At the tail of a camera drone the canopy needs something to screw into. The same block should hold two 2 mm aerial tubes, pointing aft, for an optional radio receiver.

Datum: top of the upper deck, centre line; x left, y aft, z up, in mm.
- Canopy: flat inner faces at x = ±8.3, from its lower edge at z = 5 upward. One 2.2 mm tapping screw from each side at (y 35.7, z 7.4), ending at x = ±1.1.
- Deck: two 2.2 mm tapping screws from below at (±3, 35.7), entering 5 mm.
- Ahead, another mount ends at y = 32.9. At z = 2.5 it is solid out to x = ±9. Behind, a screw head begins at y = 38.2.
- The canopy's dome closes in at the upper rear: at y = 37.9 and z = 9.5 it leaves only about x = ±7.5.

The canopy is light, but it gets knocked and pulled at, and its screws come out for every repair under it. Quantity: 3,000 a year.

This is a bar with a low ear at each end, moulded in TPU so that the canopy's tail can give when it is knocked. It is 4.4 mm thick, which fits between the mount ahead and the screw head behind, 16.7 mm wide at the foot without its ears, to fill the space between the canopy's flats, and 9.5 mm tall.

One pilot hole of about 1.6 mm runs right across at z = 7.4, and the canopy screws cut into it from both ends. Two more rise 5.7 mm from the foot for the deck screws and stop below the cross hole. The aerial bores, 2 mm wide, go straight through the ears at x = ±10.8 and z = 2.5. In the bar itself, at x = ±6.2 just outside the deck screws, the mount ahead would cover their front ends and leave a gap of only 0.6 mm, too little to thread in an aerial about 1 mm thick. That mount widens upward, to about x = ±9.6 at the height of the bores' top, and the bores begin at x = ±9.8, so each aerial passes beside it and straight into its tube. The ears are 4 mm thick. They end at x = ±12.8, 2.4 mm short of the rotor guards, and at z = 4.5, 0.5 mm under the canopy's edge.

The dome would hit the upper rear corners, so each is cut off by a sloping facet, 1.9 mm across, 2.5 mm forward and 3 mm down. The sides have 0.7° of draft toward the top. The cross hole and the aerial bores need slides in the mould. Repeated screwing will wear the TPU threads in time.

The part in CadQuery (millimetres):

```python
"""Receiver mount. Heights count from 13.5 mm below the upper deck's top, so the brief's z = 0 is z = 13.5 (TOP) here."""

import cadquery as cq

SIDES = (1, -1)
TAPPER_PILOT = 1.6
STANDOFF_L = 12
TOP_T = 1.5
TOP = STANDOFF_L + TOP_T
DRAFT = 1
MOUNT_PILOT_L = 5.7
TAIL_SCREW = (35.7, 20.9)
TAIL_SEAT = 8.3
TAIL_BAR_T, TAIL_BAR_TOP, BAR_SCREW_X = 4.4, 23, 3
BAR_FACET = (1.9, 2.5, 3)  # the bar's upper rear corners clear the canopy's dome: across, forward and down
AERIAL_AT, AERIAL_D = (10.8, 16), 2  # for the aerial tubes of a separate receiver, clear of the mount ahead
EAR_END, EAR_T, EAR_TOP = 12.8, 4, 18  # the ears round the aerial tubes stay under the canopy's edge
BAR_SCREWS = [(s * BAR_SCREW_X, TAIL_SCREW[0]) for s in SIDES]


def tail_pilot(side):
    """Half of the hole through the bar that the canopy's two screws cut into."""
    return cq.Solid.makeCone(
        TAPPER_PILOT / 2 - 0.03,
        TAPPER_PILOT / 2 + 0.03,
        TAIL_SEAT,
        pnt=cq.Vector(0, *TAIL_SCREW),
        dir=cq.Vector(side, 0, 0),
    )


def bar_pilot(at):
    return cq.Solid.makeCone(
        TAPPER_PILOT / 2 + 0.03,
        TAPPER_PILOT / 2 - 0.03,
        MOUNT_PILOT_L,
        pnt=cq.Vector(*at, TOP),
        dir=cq.Vector(0, 0, 1),
    )


def aerial_bores():
    return (
        cq.Workplane("XZ", origin=(0, TAIL_SCREW[0] - TAIL_BAR_T / 2, 0))
        .pushPoints([(s * AERIAL_AT[0], AERIAL_AT[1]) for s in SIDES])
        .circle(AERIAL_D / 2)
        .extrude(-40)
    )


def drafted_bar(length, width, top):
    outline = cq.Sketch().rect(length, width).vertices().fillet(0.5)
    return (
        cq.Workplane("XY", origin=(0, TAIL_SCREW[0], TOP))
        .placeSketch(outline)
        .extrude(top - TOP, taper=DRAFT * 0.7)
    )


def make_receiver_mount():
    across, forward, down = BAR_FACET
    mount = drafted_bar(2 * TAIL_SEAT + 0.1, TAIL_BAR_T, TAIL_BAR_TOP)
    for s in SIDES:
        facet = cq.Plane(
            origin=(s * TAIL_SEAT, TAIL_SCREW[0] + TAIL_BAR_T / 2, TAIL_BAR_TOP - down),
            normal=(s / across, 1 / forward, 1 / down),
        )
        mount = mount.cut(cq.Workplane(facet).rect(60, 60).extrude(20))
    # the ears come after the facets, whose planes would cut them
    mount = mount.union(drafted_bar(2 * EAR_END, EAR_T, EAR_TOP))
    for side in SIDES:
        mount = mount.cut(cq.Workplane(obj=tail_pilot(side)))
    for at in BAR_SCREWS:
        mount = mount.cut(cq.Workplane(obj=bar_pilot(at)))
    return mount.cut(aerial_bores())


result = make_receiver_mount()
```
